The drone's satellite antenna contains its compass, which must stand clear of the motor wires that run inside the arm below it. Design the post between them.

Heights are from the arm's axis. The post stands in a plastic socket, whose floor is at 21 mm and whose rim is at 36 mm. Its moulded bore widens from 14.05 mm at the floor to 14.3 mm at the rim. The antenna weighs 45 g and has a 14.06 mm bore, 10 mm deep with a closed end. Its lower edge should be between 70 and 100 mm up. Neither neighbour has a screw to hold the post, and the cable runs outside.

Two-bladed rotors turn at up to 6,500 rpm and shake the arm at up to 217 Hz. The post must not disturb the compass. 3,000 a year, outdoors in fertiliser mist.

A compass rules out steel, so the post is a length of 6061-T6 tube, anodised against fertiliser. Both bores call for 14 mm outside, which leaves a thin film for the glue.

Sawn to 69 mm, it reaches from the socket's floor at 21 mm to the end of the antenna's bore at 90 mm. The antenna's lower edge is then at 80 mm, well inside the range asked for.

The wall is 1 mm. The free part above the socket carries 45 g at about 59 mm. With a second moment of 868 mm⁴ its stiffness is 3 × 69,000 × 868 / 59³ = 875 N/mm, so the tube by itself rings near 700 Hz, well above the rotors' 217 Hz. It has no holes: the glue holds both ends and the cable stays outside.

The part in CadQuery (millimetres):

```python
"""Mast."""

import cadquery as cq

MAST_D = 14
MAST_TOP = 86

MAST_SEAT = 21
d = MAST_D
wall = 1
start = MAST_SEAT
end = MAST_TOP + 4

result = (
    cq.Workplane("XY")
    .workplane(offset=start)
    .circle(d / 2)
    .circle(d / 2 - wall)
    .extrude(end - start)
)
```
